**Link between push rod and interrupter, 900 a year**

The stud moves a vacuum interrupter's contact by 9 mm. After the contacts touch, the push rod must travel 3.4 mm further and load a spring. Heights are from the top of the braid's ferrule, with the contacts open.

- Below: the ferrule is 8 mm thick with a Ø10.5 hole. Under it, the copper stem is tapped M10, 23 mm deep, and has flats 19 mm apart. A thin bellows seals the stem and must not be twisted.
- On the ferrule: an M10 nut with conical washer, 10.9 mm high, clamps the braid for 630 A.
- Disc springs 28 × 14.2 mm, fitted 22 mm long, push up against the rod at height 38. They give 1370 N, and 2210 N after the extra travel.
- The rod has a Ø14 bore that ends at height 71, and a Ø8 cross pin at 56. The pin pulls the contacts apart with a jerk estimated at 4 kN.
- The extra travel must be adjustable at assembly, and the stud must be held while the nut is tightened.
- Dry SF6, no service for 30 years.

One turned piece of C45, zinc plated, does three jobs: it screws into the stem, carries the spring and holds the cross pin.

The pin sits in a slot 8.2 mm wide. It pulls on the slot's upper end to open. In closing it leaves that end once the contacts touch, and the spring takes over. The slot goes right through, so the stud can be set by half turns of the M10 thread, 0.75 mm each. The thread engages 18 mm. Of the 1.6 mm between nut and collar, the conical washer takes up to 0.7 mm until it is clamped, which leaves room for one half turn inward.

The thread ends in an undercut Ø7.7, 2.5 mm wide, under the collar. A plain run-out takes 2 to 4 mm there, so the nut would jam before it clamps the braid. The undercut carries the 4 kN at 86 MPa. It leaves 7.5 of the nut's 8.4 mm of thread in grip, or 6.75 mm after a half turn inward.

The Ø28 collar carries the discs at height 16. Its flats, 24 mm apart, take the spanner that holds the stud while the nut is tightened. The washer's friction still drags ferrule and stem round, so a second spanner must hold the stem's flats, or the bellows is twisted. The collar's flats are only 2 mm high and leave a round rim of 1.5 mm above them. Cut right through, they would leave the rim of the lowest disc without support over a third of its round. Over the flats the rim stands out by 2 mm; the discs' 2210 N, 25 N per mm of its round, bend it with about 135 MPa. The collar's spanner hangs down round the narrower nut, and shares 11 mm of height with the nut's own. Ordinary ones are about 10 and 7 mm thick and do not fit there together, so both must be thin spanners of 5 mm.

Above it, a Ø13.9 shank guides the discs and runs in the rod's bore. Beside the slot it keeps 45 mm². The pin must overcome the spring's 1370 N as well as part the contacts with 4 kN, so 5.4 kN gives about 120 MPa, roughly a third of C45's yield strength. It ends at 66, which leaves 1.6 mm under the bore's end after the 3.4 mm of travel.

The model, in build123d:

```python
"""Drive stud. Its slot gives the wipe, which is set to 3.4 by half turns in the moving stem. A nut on a conical washer then clamps the braid, while one spanner holds the collar and another the stem."""

import math
from build123d import *

WIPE_PIN_Z = 56
POLE_STROKE = 13
STUD_THREAD = (-26, 12.5)
STUD_RELIEF = (7.7, 2.5)  # diameter and width of the undercut, which lets the nut run up to the collar
STUD_COLLAR = 16
COLLAR_FLATS = 24
COLLAR_RIM = 1.5  # stays round above the flats, and carries the lowest disc


def heading(a, b):
    return math.degrees(math.atan2(b[1] - a[1], b[0] - a[0]))


ON = (Align.CENTER, Align.CENTER, Align.MIN)
CUT = Mode.SUBTRACT


def slot(a, b, w, mode=Mode.ADD):
    with Locations(((a[0] + b[0]) / 2, (a[1] + b[1]) / 2)):
        SlotCenterToCenter(math.dist(a, b), w, rotation=heading(a, b), mode=mode)


def block(x0, x1, y0, y1, z0, z1, mode=Mode.ADD):
    with Locations(((x0 + x1) / 2, (y0 + y1) / 2, (z0 + z1) / 2)):
        Box(abs(x1 - x0), abs(y1 - y0), abs(z1 - z0), mode=mode)


def rod(d, z0, z1, at=((0, 0),), mode=Mode.ADD):
    with Locations(*[(x, y, z0) for x, y in at]):
        Cylinder(d / 2, z1 - z0, align=ON, mode=mode)


def cut_flats(width, z0, z1):
    for s in (-1, 1):
        block(-2 * width, 2 * width, s * width / 2, s * 2 * width, z0, z1, CUT)


with BuildPart() as stud:
    rod(10, STUD_THREAD[0], STUD_THREAD[1] - STUD_RELIEF[1])
    rod(STUD_RELIEF[0], STUD_THREAD[1] - STUD_RELIEF[1], STUD_THREAD[1])
    rod(28, STUD_THREAD[1], STUD_COLLAR)
    cut_flats(COLLAR_FLATS, STUD_THREAD[1], STUD_COLLAR - COLLAR_RIM)
    rod(13.9, STUD_COLLAR, WIPE_PIN_Z + 10)
    ends = stud.edges().filter_by(GeomType.CIRCLE).sort_by(Axis.Z)
    chamfer([ends[0], ends[-1]], 1)
    with BuildSketch(Plane.YZ):
        slot((0, WIPE_PIN_Z - POLE_STROKE), (0, WIPE_PIN_Z), 8.2)
    extrude(amount=8, both=True, mode=CUT)

result = stud.part
```
